The rover's body needs a wall to close its back. It is the face that visitors see, so it should read as rows of open kit frames and accept 4.8 mm pins.

It stands on the floor between two side walls, whose inner faces are 464 mm apart, and under a deck 180 mm up. Measured from the middle of the floor line, locating pins come up at ±52 and ±188 mm and reach 8 mm in. Screws of 3.5 mm at ±4 and ±116 mm reach 11 mm in and carry the floor. From each side, pins reach 8 mm in at heights of 36, 84 and 172 mm.

A stop button sits in the deck near one corner, and people will hit it: allow 150 N on that corner. Dry, sunny conditions. One a year.

The wall is a flat 464 by 180 by 8 mm plate of ABS, routed on its face and drilled in three edges. At 8 mm it has room for a 4.8 mm pin within its thickness. Bare ABS yellows and turns brittle in the sun, so after drilling both faces, the windows and the top edge get a UV-resistant acrylic paint that suits ABS. The top edge needs it because windows in the deck leave a 3 mm strip of it open to the sun. The pin holes are masked to keep their 4.8 mm, and so are the other three edges, which floor and side walls cover.

Eight columns of frames at 56 mm pitch fill the width. The upper three rows have windows of 48 by 24 mm. The bottom row's windows are smaller, 40 by 20 mm, and start 12 mm up. They leave solid piers 16 mm wide between them, and the floor screws' 13 mm pilots run up into these. The pins at ±188 mm do come under a window, but their holes are only 8.5 mm deep and leave 3.5 mm.

A border 12 mm wide at each side takes the wall pins. At a pin hole 55 mm² of it remains, which sees 2.7 MPa under a 150 N blow.

Rows of 4.8 mm holes and seams 0.4 mm deep on the outside give the look of kit frames.

The part in FreeCAD (millimetres):

```python
"""Rear wall, lying on its inner face: x runs from its middle, y up from the floor, and its outside is at z = 8."""

import FreeCAD as App
import Part
from FreeCAD import Vector

U = 8  # hole pitch, and a beam's section
HOLE = 4.8  # pin hole
SEAM = 0.4  # depth of the vee between two beams; the beams are one piece
FRAME_L, FRAME_W = 7 * U, 5 * U  # an open frame
WINDOW_L, WINDOW_W, WINDOW_R = 5 * U, 3 * U, 1.6  # its window
EDGE_DEPTH = 8.5  # of holes in a plate's edge
BODY_W = 480
WALL_H = 180
WALL_X = BODY_W / 2 - U
FRAME_HOLES = (-24, -8, 8, 24)  # along a frame's long rail
CROSS_PINS, BELLY_PINS = (36, 84, 172), (-188, -52, 52, 188)  # heights in the side walls; places in the floor
BELLY_SCREWS, BELLY_PILOT, BELLY_PILOT_DEPTH = (-116, -4, 4, 116), 2.8, 13  # the floor hangs on these 3.5 mm screws, and its pins locate it
AXES = {"x": Vector(1, 0, 0), "y": Vector(0, 1, 0), "z": Vector(0, 0, 1)}
SIDES = (1, -1)


def spot(axis, at, point):
    u, v = point
    return {"x": Vector(at, u, v), "y": Vector(u, at, v), "z": Vector(u, v, at)}[axis]


def steps(first, last, pitch=U):
    return [first + k * pitch for k in range(round((last - first) / pitch) + 1)]


def grid(us, vs):
    return [(u, v) for u in us for v in vs]


def around(middles, offsets):
    return [m + o for m in middles for o in offsets]


def rods(axis, start, end, points, d):
    return [Part.makeCylinder(d / 2, abs(end - start), spot(axis, min(start, end), p), AXES[axis]) for p in points]


def windows(middles, w, h, r=WINDOW_R):
    box = Part.makeBox(w, h, U, Vector(-w / 2, -h / 2, 0))
    one = box.makeFillet(r, [e for e in box.Edges if e.BoundBox.ZLength > U / 2])
    return [one.translated(Vector(x, y, 0)) for x, y in middles]


def seams(at, lines):
    """Vee grooves in the face at this place; each line is (u0, v0, u1, v1)."""
    grooves = []
    for u0, v0, u1, v1 in lines:
        a, run = Vector(u0, v0, at), Vector(u1 - u0, v1 - v0, 0)
        wide, deep = run.cross(AXES["z"]).normalize() * SEAM, AXES["z"] * SEAM
        profile = Part.makePolygon([a + wide, a + deep, a - wide, a - deep, a + wide])
        grooves.append(Part.Face(profile).extrude(run))
    return grooves


def level(vs, u0, u1):
    return [(u0, v, u1, v) for v in vs]


def upright(us, v0, v1):
    return [(u, v0, u, v1) for u in us]


WALL_ROWS = steps(FRAME_W / 2, 140, FRAME_W)
RAIL_HOLES = (-16, 16)  # a frame's two long rails
REAR_SEAMS = upright(steps(-224, 224, FRAME_L), 0, 160) + level(steps(FRAME_W, 160, FRAME_W), -WALL_X, WALL_X)


def edge_holes(belly, screws, sides):
    """In this wall's edges, for the pins and screws from the floor, and the pins from each side wall."""
    found = rods("y", 0, EDGE_DEPTH, grid(belly, [U / 2]), HOLE) + rods("y", 0, BELLY_PILOT_DEPTH, grid(screws, [U / 2]), BELLY_PILOT)
    for side, heights in sides.items():
        found += rods("x", side * WALL_X, side * (WALL_X - EDGE_DEPTH), grid(heights, [U / 2]), HOLE)
    return found


def make_rear_wall():
    """Faces, windows and top edge are painted against the sun; pin holes and the other edges stay bare."""
    bays = steps(-196, 196, FRAME_L)
    wall = Part.makeBox(2 * WALL_X, WALL_H, U, Vector(-WALL_X, 0, 0))
    wall = wall.cut(windows(grid(bays, WALL_ROWS[1:]), FRAME_L - U, WINDOW_W) + windows(grid(bays, [22]), WINDOW_L, 20))
    pins = grid(around(bays, FRAME_HOLES)[1:-1], around(WALL_ROWS, RAIL_HOLES)[1:] + [WALL_H - U])
    wall = wall.cut(rods("z", 0, U, pins, HOLE) + edge_holes(BELLY_PINS, BELLY_SCREWS, dict.fromkeys(SIDES, CROSS_PINS)))
    wall = wall.cut(seams(U, REAR_SEAMS))
    return wall.removeSplitter()


result = make_rear_wall()
Part.show(result)
```
